The last gear of a hand-driven hoist turns the load sheave. It takes 450 N m at rated load and half as much again at proof, in short and occasional use. Yearly need: 8,000.

Two pinions drive it from opposite sides, each 46.5 mm from its axis. They have 10 teeth of module 2, 20 degrees, profile shift +0.65 and 26 mm tip diameter. The ratio is 3.6 to 1.

The gear slides onto the sheave's fluted end, which is 35 mm in diameter with six half-round flutes 7 mm wide and 28 mm across their roots. Measured outward from the closed ends of the flutes, a 35 mm shaft circlip sits in a groove that starts at 20.2 mm. It is 44.2 mm across its lugs. A bearing housing ends at −0.5 mm. The pinions' teeth run from −2.8 to 25.5 mm, where two larger gears begin to sweep across. A bracket's legs leave 76 mm across. Everything here runs in grease.

A ratio of 3.6 on 10-tooth pinions gives 36 teeth. At module 2 that is a pitch radius of 36 mm, so each pinion pushes with 450 N m / 36 mm / 2 = 6.3 kN. The teeth are 24 mm wide to carry it and still clear the larger gears by 1.4 mm. A profile shift of −0.4 suits the pinions' shift and the 46.5 mm centres. Flank pressure is high, estimated at 1,850 MPa or more and still to be tested, so the 20MnCr5 is carburised to 60 HRC.

The circlip has to sit inside the gear's width. The splined bore is therefore only 20 mm long, and a 50 mm recess, 4 mm deep, gives the clip room. On the six keys the pressure is 450 N m / 15.75 mm / (6 × 20 × 3.5 mm) = 68 MPa, so the shorter spline is enough.

The blank is turned, the bore broached with 0.1 mm of play, and the teeth hobbed.

The model, in CadQuery:

```python
"""Load gear."""

from math import acos, asin, atan2, cos, degrees, dist, hypot, pi, radians, sin, sqrt, tan
import cadquery as cq

STAYS = [(-46, 60), (46, 60), (0, -60)]
JOURNAL_D = 35
LOAD_GEAR = (2, 36, -0.4, 74.4)
BACKLASH = 0.1
LOAD_GEAR_W = 24
SPLINE_W = 20
RECESS_D = 50
FLUTES, FLUTE_W, FLUTE_ROOT, SPLINE_PLAY = 6, 7, 28, 0.1
LOAD_CHAIN = (8, 24, 26.5)
SHEAVE_POCKETS = 4
IDLER_POCKETS = 3
STRAP_L = 46
STRAP_TILT = 5.5
ANCHOR_BOLT = 10
BLOCK_X = 27


def polar(radius, angle, about=(0, 0)):
    return about[0] + radius * cos(radians(angle)), about[1] + radius * sin(radians(angle))


def bearing(a, b):
    return degrees(atan2(b[1] - a[1], b[0] - a[0]))


def knee(a, from_a, b, from_b):
    """The point at these distances from a and b, on the right of the way from a to b."""
    span = dist(a, b)
    return polar(from_a, bearing(a, b) - degrees(acos((from_a**2 + span**2 - from_b**2) / (2 * from_a * span))), a)


def pitch_radius(chain, pockets):
    return hypot(chain[1] / sin(pi / 2 / pockets), chain[0] / cos(pi / 2 / pockets)) / 2


def half_pocket(chain, pockets):
    return degrees(asin((chain[1] + chain[0]) / 2 / pitch_radius(chain, pockets)))


def wrap(chain, pockets, first, count, centre=(0, 0)):
    """The chain's joints round a wheel, anticlockwise from the pocket at the angle first."""
    half = half_pocket(chain, pockets)
    return [polar(pitch_radius(chain, pockets), first + k // 2 * 360 / pockets + (half if k % 2 else -half), centre) for k in range(count)]


DEAD_END = polar(STRAP_L, STRAP_TILT - 90, STAYS[2])
END_REACH = LOAD_CHAIN[1] - (LOAD_CHAIN[0] + ANCHOR_BOLT) / 2
IDLER_ENTRY = wrap(LOAD_CHAIN, IDLER_POCKETS, 180, 1, (BLOCK_X, 0))[0]
AXLE = (BLOCK_X, DEAD_END[1] - sqrt(END_REACH**2 - (IDLER_ENTRY[0] - DEAD_END[0]) ** 2) - IDLER_ENTRY[1])
UNDER_IDLER = wrap(LOAD_CHAIN, IDLER_POCKETS, 180, 5, AXLE)
SHEAVE_ENTRY = knee(UNDER_IDLER[-1], 5 * LOAD_CHAIN[1] + LOAD_CHAIN[0], (0, 0), pitch_radius(LOAD_CHAIN, SHEAVE_POCKETS))
SHEAVE_TURN = bearing((0, 0), SHEAVE_ENTRY) - half_pocket(LOAD_CHAIN, SHEAVE_POCKETS)


def spline(length, play=0):
    """The sheave's fluted end."""
    flutes = (
        cq.Workplane("XY")
        .polarArray(FLUTE_ROOT / 2 + FLUTE_W, 0, 360, FLUTES)
        .slot2D(2 * (FLUTE_W - play), FLUTE_W - 2 * play)
        .extrude(length)
    )
    return cq.Workplane("XY").circle(JOURNAL_D / 2 + play).extrude(length).cut(flutes)


def toothed(module, teeth, shift, tip, backlash=BACKLASH):
    """Section of a hobbed 20 degree spur gear with a tooth on +x."""
    alpha, pitch_r, corner = radians(20), module * teeth / 2, 0.3 * module
    thick = module * (pi / 2 + 2 * shift * tan(alpha)) - backlash
    deep = module * (1.25 - shift) - corner
    flank = []
    for slope in (pi / 2, radians(45), radians(28), alpha):  # the root fillet that the hob's corner leaves
        x, y = deep / tan(slope) + corner * cos(slope), pitch_r - deep - corner * sin(slope)
        flank.append((hypot(x, y), (thick / 2 + deep * tan(alpha) + corner / cos(alpha) + deep / tan(slope)) / pitch_r - atan2(x, y)))
    for r in [flank[-1][0] + (tip / 2 - flank[-1][0]) * share for share in (0.15, 0.4, 0.7, 1)]:  # the involute
        pressure = acos(pitch_r * cos(alpha) / r)
        flank.append((r, thick / 2 / pitch_r + tan(alpha) - alpha - tan(pressure) + pressure))
    section = cq.Workplane("XY")
    for k in range(teeth):
        rise, fall = ([polar(r, k * 360 / teeth + way * degrees(a)) for r, a in flank] for way in (-1, 1))
        section = section.lineTo(*rise[0]) if k else section.moveTo(*rise[0])
        section = (
            section.spline(rise[1:], includeCurrent=True)
            .threePointArc(polar(tip / 2, k * 360 / teeth), fall[-1])
            .spline(fall[-2::-1], includeCurrent=True)
        )
    return section.close()


recess = cq.Workplane("XY", origin=(0, 0, SPLINE_W)).circle(RECESS_D / 2).extrude(LOAD_GEAR_W)

result = (
    toothed(*LOAD_GEAR)
    .extrude(LOAD_GEAR_W)
    .cut(spline(LOAD_GEAR_W, SPLINE_PLAY).rotate((0, 0, 0), (0, 0, 1), SHEAVE_TURN))
    .cut(recess)
)
```
